When a drone lands with some forward speed, its rear leg tries to rock the floor it is bolted under. A pair of stiffeners on top of that floor must pass this moment to the frames at either end.

Measured aft from the rear face of the front one of these frames, and up from the floor:
- The second frame's face is at 111 mm. The floor itself ends at 95 mm.
- The leg's centreline is at 48 mm. It brings 75 N m fore and aft, shared by the two stiffeners.
- They stand 66 mm either side of the aircraft's centreline. A fuel pump reaches 34 mm from that line, and the leg's nuts 55 mm.
- Where they meet the second frame, its nearest openings begin 33 mm above the floor.
- 60 a year.

Seen from the side this is a short beam with a couple applied at 48 mm of a 111 mm span. The larger moment is 75 x 63 / 111 = 43 N m, or 21 N m for each keel.

Plywood 4 mm thick and 30 mm high has a section modulus of 4 x 30² / 6 = 600 mm³, so the stress is 36 MPa before the floor helps. At 20 mm high it would be 80 MPa, too much for plywood. At 30 mm the end still lands on solid wood, below the openings that begin at 33.

The length is 110.8 mm, which leaves 0.1 mm for glue at each end. It is a plain rectangle, cut by laser along with the other plates, and the same piece serves left and right. It is bonded to the floor and to both frames.

CAD program (CadQuery, mm):

```python
"""Engine keel. Stands on the engine floor from frame to frame, and takes the rear leg's load fore and aft.

Drawn lying flat about its own middle: x runs forward, y up. The x of each frame is that of its middle, along the aircraft.
"""

import cadquery as cq

PLY = 4
THICK_PLY = 6
REAR_FRAME_X = -367
DECK_FRAME_X = -483
ENGINE_KEEL_HIGH = 30

result = cq.Workplane("XY").box(
    REAR_FRAME_X - DECK_FRAME_X - (PLY + THICK_PLY) / 2 - 0.2, ENGINE_KEEL_HIGH, PLY
)
```
